Between the motor and the strain wave reducer of a robot's elbow joint, something must hold the rotor's front bearing, centre the reducer on the motor casing and keep the reducer's grease out of the motor. Counting from the casing's front face toward the reducer, the casing has a 71 mm mouth with windings 6 mm down; the reducer's face is at 3 mm, 90 mm across with a 48 mm bore; the 32 mm bearing lies at -5 to 2 with a 1 mm wave washer ahead of it, free to slide; and a 28 mm shaft seal lies at 4 to 8. Eight M3 screws on 83 mm clamp the stack and pass on 82 N m, two more M3 midway between them at 22.5° and 202.5° hold it on the bench, and a 3 mm dowel passes at -22.5°; 300 are needed a year.

Four diameters have to share one axis, which makes this a turned part. Aluminium 6061 is enough, because it is clamped flat between two flanges.

The flange is 3 mm thick and 89.6 mm across, just inside the reducer's edge. A 70.96 mm spigot enters the casing and a 47.96 mm one enters the reducer, each with 0.04 mm of play. The casing's spigot and the bearing's bore open to the same side, so one chucking cuts both. The part ends 1 mm short of the windings.

The 32 mm bore is 8 mm deep, for the bearing and its washer. The washer pushes against the step down to 28 mm, where the seal is pressed in from the other side. Eleven 3.4 mm holes let screws and dowel pass. At 82 N m each clamping screw's share is about 250 N, carried by friction.

CAD program (CadQuery, mm):

```python
"""Elbow bearing plate. z points to the reducer, and the casing's front face lies at z = 4."""

import math
import cadquery as cq

CLEARANCE = {2.5: 2.9, 3: 3.4, 4: 4.5, 5: 5.5, 6: 6.6, 8: 9.0, 10: 11.0}
SLIP = 0.04
LEAD = 0.5  # lead-in chamfer
CASING_FLANGE = 4
GEAR_SEAT = 7
BEARING_OD = 32
BEARING_W = 7
FRONT_BEARING_Z = -1
SEAL_OD, SEAL_W = 28, 4
WAVE_WASHER_T = 1
SEAL_Z = FRONT_BEARING_Z + BEARING_W + WAVE_WASHER_T + 1

gear_d, gear_pcd, gear_m, gear_screws, gear_pilot = 90, 83, 3, 8, 48
stator_d = 70


def polar(r, degrees):
    return r * math.cos(math.radians(degrees)), r * math.sin(math.radians(degrees))


def bolt_circle(pcd, count, start=0):
    return [polar(pcd / 2, start + 360 * k / count) for k in range(count)]


def flange_spots():
    return bolt_circle(gear_pcd, gear_screws)


def keeper_spots():
    """The two screws that keep a cartridge together on the bench."""
    return bolt_circle(gear_pcd, 2, 180 / gear_screws)


def flange_dowel():
    return [polar(gear_pcd / 2, -180 / gear_screws)]


def bearing_plate_section():
    """Outside and inside of the bearing plate, each from the reducer's side to the motor's. The front bearing floats on its wave washer."""
    front, pilot, spigot = SEAL_Z + SEAL_W, (gear_pilot - SLIP) / 2, (stator_d + 1 - SLIP) / 2
    rim, back, seat = gear_d / 2 - 0.2, FRONT_BEARING_Z, FRONT_BEARING_Z + BEARING_W + WAVE_WASHER_T
    outside = [(pilot - LEAD, front), (pilot, front - LEAD), (pilot, GEAR_SEAT), (rim, GEAR_SEAT), (rim, CASING_FLANGE),
               (spigot, CASING_FLANGE), (spigot, back + LEAD), (spigot - LEAD, back)]
    inside = [(SEAL_OD / 2 + LEAD, front), (SEAL_OD / 2, front - LEAD), (SEAL_OD / 2, seat), (BEARING_OD / 2, seat),
              (BEARING_OD / 2, back + LEAD), (BEARING_OD / 2 + LEAD, back)]
    return outside, inside


outside, inside = bearing_plate_section()
flange_top = cq.Workplane("XY", origin=(0, 0, GEAR_SEAT))

result = (
    cq.Workplane("XZ")
    .polyline(inside + outside[::-1])
    .close()
    .revolve(360, (0, 0, 0), (0, 1, 0))
    .copyWorkplane(flange_top)
    .pushPoints(flange_spots())
    .hole(CLEARANCE[gear_m], GEAR_SEAT - CASING_FLANGE)
    .copyWorkplane(flange_top)
    .pushPoints(keeper_spots() + flange_dowel())
    .hole(CLEARANCE[3], GEAR_SEAT - CASING_FLANGE)
)
```
